A 140 g battery pack, 80 × 25 × 35 mm high, stands on 2 mm foam in a robot's chest and needs a seat on the waist beam, along with its fuse holder (26 long, 11 wide, 24 high) and mated connector (32 × 8.2 × 15.5). From the beam's upper face and the robot's middle, front at -y, two M3 screws come up at (0, -9) and (0, 4), and nuts with screw ends 4 mm high stand at (±20, 0), (±54, 0) and (±37, 7). Flanges 12 mm high have their inner faces at y = -32 and 12, the front one open for 31.5 mm either side of the middle, the rear one for 24; a plate closes the back at y = 14. The pack, centred at (-6, -2), goes in from the front, is held by two 10 mm straps, and its large faces must be free to swell. Cars reach 50 °C. Three a year.

The pack must pass over the front flange, so I raise it on a ribbed deck. The deck's top is at 11.6 mm; with the foam the pack stands at 13.6, 1.6 above the flange. End walls and a rear stop rise only 3 mm beside it, so its faces can swell, and the stop sits in the rear flange's opening.

It is printed upright in PETG without supports. Ribs 2 mm thick stand 14 mm apart, so the 3 mm deck bridges gaps of 12. The straps pass through two of these gaps, round deck and pack, and only press the two together. One gap is solid, for the heat-set inserts that take the screws, and pockets clear the nuts.

In front lies a trough 11 mm wide. The connector stands on edge in it. The fuse holder rests 10 mm up, so that the black wire passes underneath. Grooves below let releasable ties hold both.

CAD program (CadQuery, mm):

```python
"""Battery holder. Cradle on the waist beam: a ribbed deck for the pack, which the straps go round, and in front of it a trough for fuse and connector. About the robot's own origin: z = 0 is the floor under its feet, and the beam's upper face lies at z = 283.5 (CRADLE_Z)."""

import cadquery as cq

HEX_AF, NUT_H = 5.5, 2.4  # ISO 4032
INSERT_D, INSERT_L = 4, 4  # heat-set inserts
SERVO_OUT = 10  # output axis from the middle of the case
SPLINE_Z = 42.9
HORN_T = 2.5
HORN_PCD = 14
HORN_Z = SPLINE_Z + HORN_T
T, BEND_R = 2, 2  # aluminium sheet
BEND = T + BEND_R  # from a flange's outer face to the flat
U_SPAN = 56
U_LEG = 32
CHEEK_Z = U_SPAN / 2
MID_Z = HORN_Z + T - CHEEK_Z  # height on the servo of the middle of its U bracket
HOLDER_SIDE = 13.5
HOLDER_X = SERVO_OUT + HORN_PCD / 2
WAIST_HOLES = [(-HOLDER_X, MID_Z), (HOLDER_X, MID_Z), (0, MID_Z - HORN_PCD / 2)]  # in the beams, a socket must pass the flanges
HIP_X, THIGH = 47, 76  # hip axis from the robot's middle; from knee to hip
PAD_H = 3
ANKLE_ROLL_Z = PAD_H + T + HOLDER_SIDE
ANKLE_Z = ANKLE_ROLL_Z + U_LEG + HOLDER_SIDE
KNEE_Z = ANKLE_Z + 2 * U_LEG
HIP_Z = KNEE_Z + THIGH
HIP_ROLL_Z = HIP_Z + 2 * U_LEG
WAIST_Z = HIP_ROLL_Z + HOLDER_SIDE
FRAME_BACK = 14
LIP = 14
HIP_BOLTS = [(s * (HIP_X - SERVO_OUT) + x, MID_Z - z) for s in (-1, 1) for x, z in WAIST_HOLES]
BATTERY, FOAM = (80, 25, 35), 2  # 70 cm3 for 13.2 Wh: 58 of pouch cells, the rest board and wrap. Its faces stand free, so it may swell
BATTERY_X, BATTERY_Y, BATTERY_Z = -6, -2, WAIST_Z + LIP + 1.6  # on edge, just above the waist beam's flanges, over which it slides in from the front
CRADLE_Z, CRADLE_WALL, CRADLE_DECK, CRADLE_RIM, CRADLE_PLAY = WAIST_Z + T, 2, 3, 3, 1  # the battery holder stands on the waist beam's web
CRADLE_FRONT, CRADLE_BACK = BATTERY_Y - BATTERY[1] / 2, FRAME_BACK - BEND - 0.5
CRADLE_PITCH, CRADLE_SCREWS = 14, [(0, -9), (0, 4)]  # of the ribs under its deck; its screws also hold a bracket under the beam
POWER_D = 4.5
XT60 = (15.5, 8.2, 16)
XT60_PITCH = 7.2
FUSE_HOLDER, FUSE_WIRE = (24, 11, 26), POWER_D / 2 + 2.1  # its wire runs so far above its foot
TROUGH_Y, TROUGH_FLOOR, TROUGH_H, TROUGH_PLAY = -23.5, 3, 12, 0.25  # fuse and connector are tied into a trough of the battery holder, in front of the pack
XT60_AT = (5, TROUGH_Y, CRADLE_Z + TROUGH_FLOOR + XT60[0] / 2)  # where its halves meet; it lies on edge, the red wire above the black
FUSE_AT = (-32, TROUGH_Y, XT60_AT[2] + XT60_PITCH / 2)  # in the pack's red wire, ahead of the connector
POWER_TIE, TIE_GROOVE = (3.6, 1.1), 1.4  # section of the releasable ties; depth of their way under the trough
FUSE_TIE_X, POWER_TIE_X = -27, [XT60_AT[0] + s * 7 for s in (-1, 1)]
LOW = (True, True, False)


def block(at, size, centered=LOW):
    """A box that stands on the given point."""
    return cq.Workplane("XY", origin=at).box(*size, centered=centered)


length, top, width = BATTERY[0] + 2 * (CRADLE_PLAY + CRADLE_WALL), BATTERY_Z - FOAM, FUSE_HOLDER[1]
left, rim = BATTERY_X - length / 2, BATTERY_Z + CRADLE_RIM - CRADLE_Z
holder = (
    cq.Workplane("YZ", origin=(left, 0, 0))
    .polyline([(TROUGH_Y, CRADLE_Z), (CRADLE_BACK, CRADLE_Z), (CRADLE_BACK, CRADLE_Z + rim), (CRADLE_FRONT, CRADLE_Z + rim),
               (CRADLE_FRONT, CRADLE_Z + TROUGH_FLOOR), (TROUGH_Y, CRADLE_Z + TROUGH_FLOOR)])
    .close()
    .extrude(length)
)
holder = holder.cut(block((BATTERY_X, 0, top), (length - 2 * CRADLE_WALL, 2 * BATTERY[1], rim)))
gaps = (  # between the ribs
    cq.Workplane("XY", origin=(BATTERY_X, 0, CRADLE_Z))
    .rarray(CRADLE_PITCH, 1, 6, 1)
    .box(CRADLE_PITCH - CRADLE_WALL, 2 * BATTERY[1], top - CRADLE_DECK - CRADLE_Z, centered=LOW)
)
holder = holder.cut(gaps)
# between two ribs it is solid, for the inserts
holder = holder.union(block((BATTERY_X + CRADLE_PITCH / 2, CRADLE_FRONT, CRADLE_Z),
                            (CRADLE_PITCH, CRADLE_BACK - CRADLE_FRONT, top - CRADLE_Z), (True, False, False)))
# the pack is pushed in against this stop
holder = holder.union(block((BATTERY_X, CRADLE_BACK, CRADLE_Z),
                            (2 * CRADLE_PITCH + CRADLE_WALL, FRAME_BACK - 0.5 - CRADLE_BACK, rim), (True, False, False)))
holder = holder.cut(block((BATTERY_X, BATTERY_Y, top), (BATTERY[0], BATTERY[1] + 2 * CRADLE_PLAY, rim)))

holder = holder.union(block((left, TROUGH_Y, CRADLE_Z), (length, width, TROUGH_FLOOR), (False, True, False)))
start, end = FUSE_AT[0] - FUSE_HOLDER[2] / 2 - CRADLE_WALL, XT60_AT[0] + XT60[2] + CRADLE_WALL
holder = holder.union(block((start, TROUGH_Y, CRADLE_Z), (end - start, width, TROUGH_H), (False, True, False)))
play = 2 * TROUGH_PLAY
for at, under, plan in ((XT60_AT, XT60[0] / 2, (2 * XT60[2] + play, XT60[1] + play)),  # XT60, mated
                        (FUSE_AT, FUSE_WIRE, (FUSE_HOLDER[2] + play, width + play)),
                        (XT60_AT, (XT60_PITCH + POWER_D + play) / 2, (2 * length, POWER_D + play))):  # the black wire passes under the fuse
    holder = holder.cut(block((*at[:2], at[2] - under), (*plan, TROUGH_H)))
for x in (FUSE_TIE_X, *POWER_TIE_X):
    holder = holder.cut(block((x, TROUGH_Y, CRADLE_Z), (POWER_TIE[0] + 1, width + play, TIE_GROOVE)))

for x, y in HIP_BOLTS:  # room for the hip holders' nuts; where it is open to the back, its roof slopes
    near, far, roof = y - HEX_AF / 2 - 1.5, y + HEX_AF / 2 + 1.5, CRADLE_Z + 2 * NUT_H
    ceiling = [(far, roof), (near, roof)] if far < CRADLE_BACK else [(far, roof + NUT_H + 1), (CRADLE_BACK, roof + NUT_H + 1), (near, CRADLE_Z + NUT_H)]
    pocket = (
        cq.Workplane("YZ", origin=(x, 0, 0))
        .polyline([(near, CRADLE_Z), (far, CRADLE_Z), *ceiling])
        .close()
        .extrude(HEX_AF / 2 + 2.5, both=True)
    )
    holder = holder.cut(pocket)

inserts = (
    cq.Workplane("XY", origin=(0, 0, CRADLE_Z))
    .pushPoints(CRADLE_SCREWS)
    .circle(INSERT_D / 2)
    .extrude(INSERT_L + 2)
)
holder = holder.cut(inserts)

result = holder
```
